This is the back and both sides of an electrical wall panel, which weighs up to 40 kg and hangs in dry rooms. Datum: the middle of the back, with z = 0 at the wall.

- Four 3/8 in wall bolts sit on 381 x 813 mm.
- Two end walls, 505 mm wide, fit between the sides with their outer faces at y = ±482.5. Each takes four 10-32 flat head screws, 13 mm in from its face, at z = 36 and 122.
- A flat front, 510 x 968 mm, beds on the rims at z = 152.
- The interior stands on 1/4-20 clinch studs at x = ±128, y = ±395, which take a 160 N breaker push. Their 2 mm heads lie behind the back.
- Earth bars are screwed down with 10-32 screws at x = ±215, y = -335 and -145, on bare metal.

4,000 a year.

The brief asks for a back and sides that carry the panel, locate its interior and conduct to earth. I punch and fold one sheet of 1.5 mm galvanised steel. Zinc protects it indoors and still conducts, so the earth bars need no masked patches.

The section is a channel: 505 mm between the sides makes 508 mm outside. All four bends run straight along its 965 mm, so no corner needs welding. Lips 19 mm wide stiffen the free edges and give the front a flat bed.

Four embosses, 6 mm high with 11 mm holes, stand on the wall. They keep the back clear of it, so the stud heads have room. Each stud is 64 mm from a wall bolt, which gives the breaker push a short way to the wall.

A 10-32 thread gets under two turns in 1.5 mm. Extruded collars behind the back make it 2.8 mm, or 3.5 turns. The end wall holes are countersunk, so that the flat heads stand only 0.8 mm proud of the sides.

The model, in build123d:

```python
"""Box body. Here z = 0 is the outer face of the back, 6 mm off the wall, so every z is 6 less than in the brief."""

from itertools import pairwise
from math import atan2, cos, degrees, dist, radians, sin, tan
from build123d import *

UP = (Align.CENTER, Align.CENTER, Align.MIN)
DOWN = (Align.CENTER, Align.CENTER, Align.MAX)
SIDES = (-1, 1)
NO_10 = (4.83, 0.794)
QUARTER_20 = (6.35, 1.27)
NO_10_CLEAR = 5.4
COLLAR_H = 1.3  # extruded holes in sheet
FLAT_HEAD_CONE = 100
COUNTERSINK_D = 8
BOX_W, BOX_L, BOX_D = 508, 965, 146
BOX_T, BOX_LIP = 1.5, 19
EMBOSS_H = 6  # 1/4 in, held to four thicknesses
EMBOSS_D, EMBOSS_SLOPE, EMBOSS_PITCH, WALL_BOLT_HOLE = 25, 45, (381, 813), 11
END_SCREW_IN = 13
END_SCREW_Z = (30, 116)
STUD_X, STUD_Y = 128, 395
TERMINAL_PITCH = 9.5
GROUND_PLACES, GROUND_FIXINGS = 29, (4, 24)  # two places take its fixing screws; each of the 27 ways takes one wire, or two of 14 or 12 AWG
GROUND_AT = (-215, -240)
GROUND_Y = [(k - (GROUND_PLACES - 1) / 2) * TERMINAL_PITCH for k in range(GROUND_PLACES)]
GROUND_HOLES = [(side * GROUND_AT[0], GROUND_AT[1] + GROUND_Y[k], 0) for side in SIDES for k in GROUND_FIXINGS]  # at the right, for a second bar or a lug
DRAFT = 0.6


def way(angle):
    return Vector(cos(radians(angle)), sin(radians(angle)))


def strip_section(plane, start, heading, steps, t):
    """Section of a bent strip, whose metal lies left of the path. Steps: (flat, bend to the left, inner radius)."""
    here = Vector(start)
    with BuildSketch(plane) as section:
        with BuildLine():
            Line(here, here + way(heading + 90) * t)
            for flat, bend, radius in steps:
                left, ahead = way(heading + 90), here + way(heading) * flat
                Line(here, ahead)
                Line(here + left * t, ahead + left * t)
                here = ahead
                if bend:
                    reach = radius + t if bend > 0 else -radius
                    centre = here + left * reach
                    for r in (reach, reach - t):
                        ThreePointArc(*[centre - way(heading + 90 + bend * k) * r for k in (0, 0.5, 1)])
                    heading += bend
                    here = centre - way(heading + 90) * reach
            Line(here, here + way(heading + 90) * t)
        make_face()
    return section.sketch


def folded(plane, corners, t):
    """Section of a sheet folded at these corners, to an inner radius of one thickness; its metal lies to their left."""
    legs = list(pairwise(corners))
    headings = [degrees(atan2(b[1] - a[1], b[0] - a[0])) for a, b in legs]
    bends = [(b - a + 180) % 360 - 180 for a, b in pairwise(headings)] + [0]
    setbacks = [0] + [(2 * t if bend > 0 else t) * tan(radians(abs(bend) / 2)) for bend in bends]
    steps = [(dist(*leg) - setbacks[k] - setbacks[k + 1], bends[k], t) for k, leg in enumerate(legs)]
    return strip_section(plane, corners[0], headings[0], steps, t)


def span(size, middle=0):
    return middle - size / 2, middle + size / 2


def pegs(places, d, high, draft=DRAFT, mode=Mode.ADD):
    """Drafted bosses or cored holes, which rise from these places (or hang, if high is negative)."""
    with Locations(*places):
        Cone(d / 2, d / 2 - abs(high) * tan(radians(draft)), abs(high), rotation=(0 if high > 0 else 180, 0, 0), align=UP, mode=mode)


def holes(places, d, deep):
    """Plain holes, down from these places."""
    with Locations(*places):
        Cylinder(d / 2, deep, align=DOWN, mode=Mode.SUBTRACT)


def collars(places, toward, t):
    """Extruded holes, tapped 10-32, which stand on the sheet at these places."""
    with Locations(*[Plane(place, z_dir=toward) for place in places]):
        Cylinder((NO_10[0] + t) / 2, COLLAR_H, align=UP)
        Cylinder(NO_10[0] / 2, 2 * (t + COLLAR_H), mode=Mode.SUBTRACT)


def four(x, y, z=0, middle=0):
    return [(sx * x, middle + sy * y, z) for sx in SIDES for sy in SIDES]


END_SCREWS = [Pos(side * BOX_W / 2, y, z) * Rot(0, side * 90, 0) for side in SIDES for y in span(BOX_L - 2 * END_SCREW_IN) for z in END_SCREW_Z]

x = BOX_W / 2
with BuildPart() as body:
    extrude(folded(Plane.XZ, [(BOX_LIP - x, BOX_D), (-x, BOX_D), (-x, 0), (x, 0), (x, BOX_D), (x - BOX_LIP, BOX_D)], BOX_T), BOX_L / 2, both=True)
    # Mounting embosses with holes for 3/8 in wall bolts
    for z, mode in ((0, Mode.ADD), (BOX_T, Mode.SUBTRACT)):
        pegs(four(EMBOSS_PITCH[0] / 2, EMBOSS_PITCH[1] / 2, z), EMBOSS_D + 2 * EMBOSS_H, -EMBOSS_H, EMBOSS_SLOPE, mode)
    holes(four(EMBOSS_PITCH[0] / 2, EMBOSS_PITCH[1] / 2), WALL_BOLT_HOLE, EMBOSS_H)
    holes(four(STUD_X, STUD_Y, BOX_T), QUARTER_20[0], BOX_T)
    collars(GROUND_HOLES, (0, 0, -1), BOX_T)
    with Locations(*END_SCREWS):
        CounterSinkHole(NO_10_CLEAR / 2, COUNTERSINK_D / 2, BOX_T, FLAT_HEAD_CONE)

result = body.part
```
